Two long members, one on each side, join the upright posts of a gripper's carriage to the guide blocks it hangs from. From the member's rear end: an upright plate, 40 mm wide and 63 mm high, meets it at 0, flush with its top and outer side; block pads lie on its top at 42 and 320 mm; a crossbar's reinforcing plate meets its inner side between 61 and 101 mm; and a front plate closes it at 450 mm. At each pick the post loads the rear end with 160 N upwards and 50 N·m, and as the pack is pushed off, with 169 N rearwards and 48 N·m the other way, each 5 million times a year. A moving arm rises to 74 mm below the top face, and its rib passes 18 mm inboard of the member's centreline. Close to the rear end, a fixed upright rail ends 65 mm below the top face, and an ear on the arm's slide passes 13 mm inboard of the centreline. The need is 40 a year, painted, in fibre dust.

The moment acts in the upright plane and is greatest at the rear end, so the member should be deep and can be narrow. A 60 x 20 mm box tube with 1.5 mm walls, set on edge, has a modulus of about 3,100 mm³, and 50 N·m gives 16 MPa away from the welds. The push-off reverses the moment, so the stress swings by 32 MPa in each cycle. The weld at the rear end takes this swing too, and the tube as drawn is too thin for it: on top and outside the plate is flush, so no fillet can be laid there, and a weld only as thick as the 1.5 mm wall would pass the 26 MPa or so that its root bears for long. The walls must be 3 mm, and the rear end bevelled and welded through all round. The modulus is then about 5,200 mm³ and the swing 19 MPa, for 0.7 kg more on each member. Laid flat, the same tube would have half the modulus and a sixth of the stiffness.

Its 60 mm depth leaves 14 mm above the moving arm and 5 mm above the rail, and its half width of 10 mm leaves 8 mm beside the rib and 3 mm beside the ear.

It is S355, sawn square to 450 mm, and butts on the plates at both ends. These close it, so a 4 mm hole is drilled in the underside, 60 mm from the rear, to let out air and water during welding and coating.

The model, in CadQuery:

```python
"""Side tube; z runs forward from its rear end, and y points up."""

import cadquery as cq

THICK = 8
WALL = 1.5
VENT = 4
CAR_H = 60
CAR_TUBE_W = 20
POST_BACK = 32
POST_D = 50
POST_FACE = POST_BACK + POST_D
SIDE_TUBE_AT = POST_FACE + THICK
FRONT_AT = 540


def tube(w, h, wall, length):
    """A box tube along z."""
    bore = (
        cq.Workplane("XY")
        .rect(w - 2 * wall, h - 2 * wall)
        .extrude(length)
        .edges("|Z")
        .fillet(wall)
    )
    return (
        cq.Workplane("XY")
        .rect(w, h)
        .extrude(length)
        .edges("|Z")
        .fillet(2 * wall)
        .cut(bore)
    )


side = (
    tube(CAR_TUBE_W, CAR_H, WALL, FRONT_AT - SIDE_TUBE_AT)
    .faces("<Y")
    .workplane(origin=(0, -CAR_H / 2, CAR_H))
    .hole(VENT, 2 * WALL)
)

result = side
```
